The robot's top plate carries steel racks on two runners, and steel on painted aluminium would slip and scratch. We want a grippy surface between them.

The plate has a recess 2 mm deep, 660 x 746 mm, with 65 mm corners and its two short ends bowed at R1613. Countersunk screw heads lie flush in the recess floor, and there are four 60 mm holes in it. Service starts by getting at those screws, so the surface has to come off by hand and go back undamaged. It may stand up to 5 mm above the plate's rim. A rack weighs up to 600 kg and is braked at 0.7 m/s². Indoors, 5 to 40 °C; 200 a year.

Braking pushes with 600 x 0.7 = 420 N under a weight of 5,900 N, so a friction of 0.07 would hold the rack; rubber gives several times that.

I use 4 mm NBR sheet. Half its thickness lies in the recess, whose wall keeps it from sliding, and half stands above the rim, so the runners touch rubber and not the plate's edge.

It simply lies there. Glue would hide the screws for good, and screws through the mat would stand in the runners' way. The outline is the recess less 2 mm all round, 656 x 742 mm. Rubber expands by about 0.00015 per degree more than aluminium: a sheet cut to size at 20 °C outgrows the recess by 742 x 20 x 0.00015 = 2.2 mm at 40 °C. With a play of 0.3 mm all round it would have only 0.6 mm of room, and would jam and bulge. The 4 mm it has leaves 1.8 mm for the cutting tolerance, and the warm sheet still lifts out by hand. There are no holes: the sheet covers the screw heads and the four openings. It is cut flat by laser, which follows the bowed ends without a die.

CAD program (CadQuery, mm):

```python
"""Grip mat."""

import math
import cadquery as cq

SIDES = (1, -1)  # the robot's left and right
WIDTH, LENGTH, BOW_R = 690, 920, 1700
TOP_PLAN = (10, 82, 70)
MAT_BACK = 5
MAT_T = 4
MAT_PLAY = 2  # all round; at 40 °C the rubber outgrows the recess by 2.2 over its length


def corner_of(side, end, r):
    """Centre of a corner of the plan, and the angle at which the bow leaves it."""
    x = WIDTH / 2 - side - r
    turn = math.asin(x / (BOW_R - end - r))
    return x, LENGTH / 2 - BOW_R + (BOW_R - end - r) * math.cos(turn), turn


def plan(side, end, r):
    """The body's outline, set back at the sides and at the bowed ends."""
    x, y, turn = corner_of(side, end, r)
    u, v = x + r * math.sin(turn), y + r * math.cos(turn)
    half = (math.pi / 2 + turn) / 2  # direction of the middle of the corner arc, from +y
    mx, my = x + r * math.sin(half), y + r * math.cos(half)
    outline = cq.Workplane("XY").moveTo(x + r, -y)
    for s in SIDES:
        outline = (
            outline.lineTo(s * (x + r), s * y)
            .threePointArc((s * mx, s * my), (s * u, s * v))
            .threePointArc((0, s * (LENGTH / 2 - end)), (-s * u, s * v))
            .threePointArc((-s * mx, s * my), (-s * (x + r), s * y))
        )
    return outline.close()


def inset(outline, by):
    side, end, r = outline
    return side + by, end + by, r - by


result = plan(*inset(TOP_PLAN, MAT_BACK + MAT_PLAY)).extrude(MAT_T)
```
